- Closes the top of a servo drive's connection box and carries its plugs. Datum: the box's front edge, its centreline and its top face.
- M3 threads in the box at 3.6 and 61.9 mm back, ±24.6 mm. The corners of the room between them lie 7.0 mm back at ±25.0 mm and 58.5 mm back at ±25.5 mm. The gasket is 1 mm, squeezed to 0.8.
- The lid should cover the box, 56 to 57 mm wide, and may run 72 mm back.
- Two M12 bus connectors, 49.2 mm back at ±12 mm: M16 × 1.5 panel thread with a flat, 20 mm flange and O-ring from below. Their metal shells must be joined and earthed.
- A supply socket, 22.2 mm back and 7.5 mm off centre: body 12 × 10 mm through the lid, two M3 screws 25 mm apart, across the box.
- An M4 earth point outside and an M3 one inside.
- IP54; people pull plugs by hand.
- 8,000 a year.

The lid is full of openings, bosses and pockets, so I die-cast it in A380 with a 2.5 mm skin; the connector openings come from the die.

Water must not follow a screw. All threads for the socket and the earth points are therefore blind, in bosses about 7 mm long under the skin. The lid's own screws sit in corner pockets outside the gasket's line, beside stops that hold the joint at 0.8 mm.

Each bus hole is 16.2 mm with a flat, so the connector cannot turn when its nut or plug is tightened. Underneath, a 20.5 mm seat is cut bare round each hole. The shells touch metal there, and the lid joins and earths them. The two seats leave 3.5 mm between them.

Four pegs reach into the corners of the box's room with about 0.2 mm of play and place the lid before the screws go in. The stops and screw seats are masked from paint, so earth passes to the box. The lid is 68.7 mm long.

The model, in CadQuery:

```python
"""Lid. z = 0 is its underside, which lies 0.8 mm above the box's top face."""

import math
import cadquery as cq

FRAME = 57.2
HALF = FRAME / 2
SEAMS = (77, 100, 110, 143.5)  # joints along the drive's body, from its mounting face
BOX_AT, COVER_SEAM, LENGTH = 124.3, 189.7, 197.3
LID_SEAM, HEIGHT = 86.6, 92.2
GASKET_GAP = 0.8
WALL = 3
STOCK = 0.4  # on cast faces that are machined
INNER_DRAFT = 2
ROOT_R = 0.8  # inside corners of the castings
SPOT_D = 8  # the cutter that bares the stops
M3_CLEAR = 3.4
HOUSING_AT = SEAMS[3] + GASKET_GAP / 2
HOUSING_L = COVER_SEAM - GASKET_GAP / 2 - HOUSING_AT
BOX_R = 4.5
SIDE_DRAFT = 0.6
LID_SCREW_X, LID_SCREW_Y = (127.9, 186.2), 24.6
DOME_R, DOME_Y = 280, 9.4
SKIN = 2.5
HEAD_POCKET_R = 3.2
LID_SEAT = 3.6
STOP_HALF, STOP_INSET = 1.4, 0.3  # the stops beside their screws
LID_AT = LID_SEAM + GASKET_GAP / 2
LID_H = HEIGHT - LID_AT
PEG_D, PEG_L, PEGS = 3, 2.8, ((133, 23.3), (181.1, 23.8))
BUS_X, BUS_Y, BUS_HOLE_D, BUS_FLAT = 173.5, 12, 16.2, 7.3  # M12 connectors with an M16 x 1.5 panel thread, whose flat faces forward
BUS_SEAT_D = 20.5  # bare under each flange: the lid joins the two screens and earths them
SOCKET_X, SOCKET_Y, SOCKET_SCREW = 146.5, 7.5, 12.5
SOCKET_TAIL = (12, 10, 7)
EARTH, EARTH_SEAT_D, EARTH_SPOT = (135.7, -19.5), 8, 0.2  # for the installer's M4 earth screw
BOND = (157.8, SOCKET_Y)  # under the lid, for the socket's earth pole
LID_BOSS_D, LID_BOSS_L, LID_TAP = 6.6, 7, 6  # all blind, so that no thread passes a seal
SIDE_ENTRY_X = 156.8


def across_x(points):
    """An outline's upper half, completed by its mirror image below."""
    return [*points, *((p[0], -p[1], *p[2:]) for p in reversed(points))]


def oblong(x0, y0, x1, y1, radius):
    return [(x0, y0, radius), (x1, y0, radius), (x1, y1, radius), (x0, y1, radius)]


def outline(corners, z=0):
    """A closed wire at height z from corners (x, y, radius)."""
    wire = cq.Workplane("XY", origin=(0, 0, z))
    neighbours = zip(corners[-1:] + corners[:-1], corners, corners[1:] + corners[:1])
    for i, (before, (x, y, radius), after) in enumerate(neighbours):
        at = cq.Vector(x, y, 0)
        back = (cq.Vector(before[0], before[1], 0) - at).normalized()
        on = (cq.Vector(after[0], after[1], 0) - at).normalized()
        half = back.getAngle(on) / 2
        run = radius / math.tan(half)
        start, end = at + back * run, at + on * run
        middle = at + (back + on).normalized() * (radius / math.sin(half) - radius)
        wire = wire.lineTo(start.x, start.y) if i else wire.moveTo(start.x, start.y)
        wire = wire.threePointArc((middle.x, middle.y), (end.x, end.y))
    return wire.close()


def rise(height, degrees):
    return height * math.tan(math.radians(degrees))


def rounds(places, d, z0, z1, taper=0):
    """Round bars from z0 to z1, which narrow by the draft angle."""
    return cq.Workplane("XY", origin=(0, 0, z0)).pushPoints(places).circle(d / 2).extrude(z1 - z0, taper=taper)


def thread(at, d, z0, z1):
    """A blind thread, mouth at z0, with its deeper core hole."""
    core, way = d - PITCH[d], math.copysign(1, z1 - z0)
    floor = z0 + way * core_depth(d, abs(z1 - z0))
    section = [(0, z0), (d / 2, z0), (d / 2, z1), (core / 2, z1), (core / 2, floor), (0, floor + way * rise(core / 2, 20))]
    return cq.Workplane("XZ").polyline(section).close().revolve(360, (0, 0, 0), (0, 1, 0)).translate((at[0], at[1], 0))


def core_depth(d, thread):
    return round(thread + 2 * PITCH[d], 1)


PITCH = {2.5: 0.45, 3: 0.5, 4: 0.7}


def side_at(x):
    """Half the housing's width at a station: its sides have draft."""
    return HALF - rise(HOUSING_AT + HOUSING_L - x, SIDE_DRAFT)


HOUSING_END = HOUSING_AT + HOUSING_L
BRIDGE_AT = HOUSING_END - WALL
LID_SCREWS = [(x, side * LID_SCREW_Y) for x in LID_SCREW_X for side in (1, -1)]


def from_box(points):
    """Stations as the lid has them: its origin lies on the box's front edge."""
    return [(p[0] - BOX_AT, *p[1:]) for p in points]


LID_END = LENGTH - (LID_AT - HALF - DOME_Y) ** 2 / (2 * DOME_R)
LID_OUTLINE = from_box(across_x([(LID_END, HALF, 1), (BOX_AT, side_at(BOX_AT), BOX_R)]))
BUS_HOLES = from_box([(BUS_X, BUS_Y), (BUS_X, -BUS_Y)])
SOCKET_SCREWS = from_box([(SOCKET_X, SOCKET_Y + side * SOCKET_SCREW) for side in (1, -1)])
EARTH_HOLE, BOND_HOLE = from_box([EARTH, BOND])
LID_STOPS = from_box([(x + math.copysign(0.6, x - SIDE_ENTRY_X), y + math.copysign(1.6, y)) for x, y in LID_SCREWS])
LID_UNDER, LID_SEAT_D = LID_H - SKIN, 6
BOND_FACE = LID_UNDER - LID_BOSS_L + STOCK


def lid_notches(r, z=0):
    """An outline round each of the lid's screws, running out over the edge."""
    (front, rear), y = LID_SCREW_X, LID_SCREW_Y
    return [outline(from_box(oblong(x0, y0, x1, y1, r - 0.1)), z)
            for y0, y1 in ((y - r, FRAME), (-FRAME, r - y))
            for x0, x1 in ((BOX_AT - HALF, front + r), (rear - r, rear + r))]


(front, rear), y = LID_SCREW_X, LID_SCREW_Y
pad, lean = HEAD_POCKET_R + 2, rise(LID_H, INNER_DRAFT)
top = from_box(across_x([(LID_END - 0.9, HALF - lean, 1), (BOX_AT + lean, side_at(BOX_AT) - lean, BOX_R - lean)]))
pocket = across_x([(BRIDGE_AT, y - pad, 1.2), (rear - pad - 1.5, y - pad + 1.5, 2), (rear - pad - 1.5, side_at(rear) - WALL, 1.2), (front + pad + 1.5, side_at(front) - WALL, 1.2),
                   (front + pad + 1.5, y - pad, 3), (BOX_AT + WALL, y - pad, 1.2)])

lid = cq.Workplane(obj=cq.Solid.makeLoft([outline(LID_OUTLINE).val(), outline(top, LID_H).val()], True))
lid = lid.faces(">Z").edges().fillet(0.7)
lid = lid.cut(outline(from_box(pocket)).extrude(LID_UNDER, taper=3).faces(">Z").edges().fillet(ROOT_R))
for notch in lid_notches(HEAD_POCKET_R, LID_H):
    lid = lid.cut(notch.extrude(LID_SEAT + EARTH_SPOT - LID_H, taper=INNER_DRAFT))

# Pads that stand in a gasket's notches: the screws clamp through them, and the gasket passes on the inside.
within = outline(LID_OUTLINE).offset2D(-STOP_INSET).extrude(-GASKET_GAP - STOCK)
for notch in lid_notches(STOP_HALF):
    lid = lid.union(notch.extrude(-GASKET_GAP - STOCK).intersect(within))

lid = lid.union(rounds(from_box(across_x(PEGS)), PEG_D, 0, -PEG_L, 4))
lid = lid.union(rounds(SOCKET_SCREWS, LID_BOSS_D, LID_UNDER, LID_UNDER - LID_BOSS_L, INNER_DRAFT))
lid = lid.union(rounds([EARTH_HOLE], EARTH_SEAT_D - 0.4, LID_UNDER, LID_UNDER - LID_BOSS_L, INNER_DRAFT))
lid = lid.union(rounds([BOND_HOLE], LID_BOSS_D, LID_UNDER, BOND_FACE, INNER_DRAFT))

bus_r, bus_flat = BUS_HOLE_D / 2 + 0.1, BUS_FLAT + 0.2
bus_corner = math.sqrt(bus_r**2 - bus_flat**2)
bus_hole = (
    cq.Workplane("XY", origin=(0, 0, LID_H))
    .moveTo(-bus_flat, -bus_corner)
    .threePointArc((bus_r, 0), (-bus_flat, bus_corner))
    .close()
    .extrude(-SKIN - STOCK, taper=INNER_DRAFT)
)
for bx, by in BUS_HOLES:
    lid = lid.cut(bus_hole.translate((bx, by, 0)))

(sx, sy), (w, d, _) = from_box([(SOCKET_X, SOCKET_Y)])[0], SOCKET_TAIL
tail = oblong(sx - w / 2 - 0.3, sy - d / 2 - 0.3, sx + w / 2 + 0.3, sy + d / 2 + 0.3, 1.5)
lid = lid.cut(outline(tail, LID_H).extrude(-SKIN, taper=3))

# The stops stay free of paint and carry the earth from piece to piece.
lid = lid.cut(rounds(LID_STOPS, SPOT_D, -GASKET_GAP, -GASKET_GAP - STOCK))
lid = lid.cut(rounds(from_box(LID_SCREWS), LID_SEAT_D, LID_SEAT, LID_SEAT + EARTH_SPOT))
lid = lid.cut(rounds(from_box(LID_SCREWS), M3_CLEAR, -GASKET_GAP, LID_SEAT))
lid = lid.cut(rounds(BUS_HOLES, BUS_SEAT_D, 0, LID_UNDER))
for at in SOCKET_SCREWS:
    lid = lid.cut(thread(at, 3, LID_H, LID_H - LID_TAP))
lid = lid.cut(rounds([EARTH_HOLE], EARTH_SEAT_D, LID_H - EARTH_SPOT, LID_H))
lid = lid.cut(thread(EARTH_HOLE, 4, LID_H - EARTH_SPOT, LID_H - LID_TAP))
lid = lid.cut(thread(BOND_HOLE, 3, BOND_FACE, BOND_FACE + LID_TAP))

result = lid
```
